Design the upright that carries one end of both swinging arms in a bread gripper.

- Datum: the line through the two pivots, which are 36.5 mm either side of the middle.
- Pivots: plastic bushes, 4.5 mm outside, entering 4.25 mm from the inner face. Load up to 80 N each.
- Above: a flat plate, 2 mm thick, with its underside at 21.5 mm. It has 5.8 mm holes at ±28.5 mm, which must locate this part. M4 screws come down through them, reaching 6 mm below that underside. The plate's side flanges start at ±41 mm, with a 2 mm inside bend radius.
- Sides: a guard's tabs lie flat at ±40.5 mm. M4 screws at 5.5 mm height enter 5 mm and carry 25 N each.
- The outermost needles swing in this part's own plane, on 27 mm arcs below and inboard of each pivot. Their carrier sheet starts 9 mm inboard, with its upper face 3 mm below the pivots when level, and tilts up to 20° about the pivot.
- Wet cleaning. 600 a year.

The needles need the middle of this plane, so the part becomes a bridge: a beam 8.2 mm deep across the top and a leg down to each pivot. The inner edges slope at 45°, which keeps them above the tilting needle sheet.

I cut it by laser from 6 mm 304 plate. That thickness takes the bush's whole sleeve and leaves room for M4 threads in the edges. Each leg ends in a 4 mm radius round its pivot, which leaves 1.75 mm of metal outside the bush seat.

The top edge is milled and leaves two pegs, 5.7 mm across and 1.6 mm high. They enter the 5.8 mm holes and stay below the plate's upper face, so the screws clamp the plate. Each peg is hollow, with its M4 thread beneath. The bush seats are then reamed in a jig that locates on the pegs, so the pivots are true to the plate above. The top corners are cut back 2.2 mm to clear its bend.

CAD program (CadQuery, mm):

```python
"""End plate. Flat, with its inner face up."""

from math import cos, radians, sin, tan
import cadquery as cq

M3, M4, M5, M6 = 3, 4, 5, 6
PITCH = {M3: 0.5, M4: 0.7, M5: 0.8, M6: 1}
TAB_SCREW_L = 6
TOP_SCREW_L = 8
TAP_PAST, DRILL_PAST = 1.5, 2  # thread beyond a screw's tip, drilled hole beyond the thread
DRILL_POINT = 118
LEAD_IN = 0.3
TOP_Z = 42.5  # this and the other Z heights count from the gripper's face on the bread, 19 below the pivots
TOP_T = 2
TOP_SCREW_Y = 28.5
PEG_HOLE_D = 5.8  # holes in the plate above, reamed H7, under the top screws' heads
END_T = 6
END_CHAMFER = 2.2
END_TOP_Z = TOP_Z - TOP_T
PIVOT_Y, PIVOT_Z, LOBE_R = 36.5, 19, 4
END_HALF = PIVOT_Y + LOBE_R
BRIDGE_H, BRIDGE_R, BRIDGE_SLOPE = 8.2, 8, 45
BUSH_OD = 4.5
PEG_PLAY, PEG_H, PEG_BORE = 0.1, 1.6, 4.2  # two hollow pegs on the milled top edge locate each end plate
PEG_D = PEG_HOLE_D - PEG_PLAY
STRIP_T = 1
TAB_SCREW_Z = 24.5
TOP_TAP, TAB_TAP = TOP_SCREW_L - TOP_T + TAP_PAST, TAB_SCREW_L - STRIP_T + TAP_PAST  # threads in the end plates


def polar(radius, angle):
    return cq.Vector(radius * cos(radians(angle)), radius * sin(radians(angle)))


def drill_point(d):
    return d / 2 / tan(radians(DRILL_POINT / 2))


def tapped_hole(d, depth):
    """Cutter for a blind thread below z = 0: the thread, the tap drill's run-on and its point."""
    core, drilled = (d - PITCH[d]) / 2, depth + DRILL_PAST
    return (
        cq.Workplane("XZ")
        .polyline([(0, 0), (0, -drilled - drill_point(2 * core)), (core, -drilled), (core, -depth), (d / 2, -depth), (d / 2, 0)])
        .close()
        .revolve(360, (0, 0), (0, 1))
    )


def end_plate_outline():
    """Half of the bridge, flat: X across the hand, Y up from the line of the pivots."""
    top = END_TOP_Z - PIVOT_Z
    heel = cq.Vector(PIVOT_Y, 0) + polar(LOBE_R, 270 - BRIDGE_SLOPE)
    haunch = cq.Vector(heel.x - (top - BRIDGE_H - heel.y) / tan(radians(BRIDGE_SLOPE)), top - BRIDGE_H)
    run = BRIDGE_R * tan(radians(BRIDGE_SLOPE / 2))  # from the haunch's corner to the ends of its fillet
    bend = haunch + polar(run, -BRIDGE_SLOPE)
    return (
        cq.Workplane("XY")
        .moveTo(0, top)
        .lineTo(END_HALF - END_CHAMFER, top)
        .lineTo(END_HALF, top - END_CHAMFER)
        .lineTo(END_HALF, 0)
        .threePointArc((PIVOT_Y, -LOBE_R), (heel.x, heel.y))
        .lineTo(bend.x, bend.y)
        .tangentArcPoint((haunch.x - run, haunch.y), relative=False)
        .lineTo(0, haunch.y)
        .close()
    )


plate = end_plate_outline().extrude(END_T / 2, both=True)
for face in (">Z", "<Z"):
    plate = plate.faces(face).workplane(origin=(PIVOT_Y, 0, 0)).cskHole(BUSH_OD, BUSH_OD + 2 * LEAD_IN, 90)

peg = (
    cq.Workplane("XZ", origin=(TOP_SCREW_Y, END_TOP_Z - PIVOT_Z, 0))
    .circle(PEG_D / 2)
    .extrude(-PEG_H)
    .faces(">Y")
    .edges()
    .chamfer(LEAD_IN)
    .faces(">Y")
    .workplane()
    .hole(PEG_BORE)
)
top_thread = (
    tapped_hole(M4, TOP_TAP)
    .rotate((0, 0, 0), (1, 0, 0), -90)
    .translate((TOP_SCREW_Y, END_TOP_Z - PIVOT_Z, 0))
)
tab_thread = (
    tapped_hole(M4, TAB_TAP)
    .rotate((0, 0, 0), (0, 1, 0), 90)
    .translate((END_HALF, TAB_SCREW_Z - PIVOT_Z, 0))
)

result = plate.union(peg).cut(top_thread).cut(tab_thread).mirror("YZ", union=True)
```
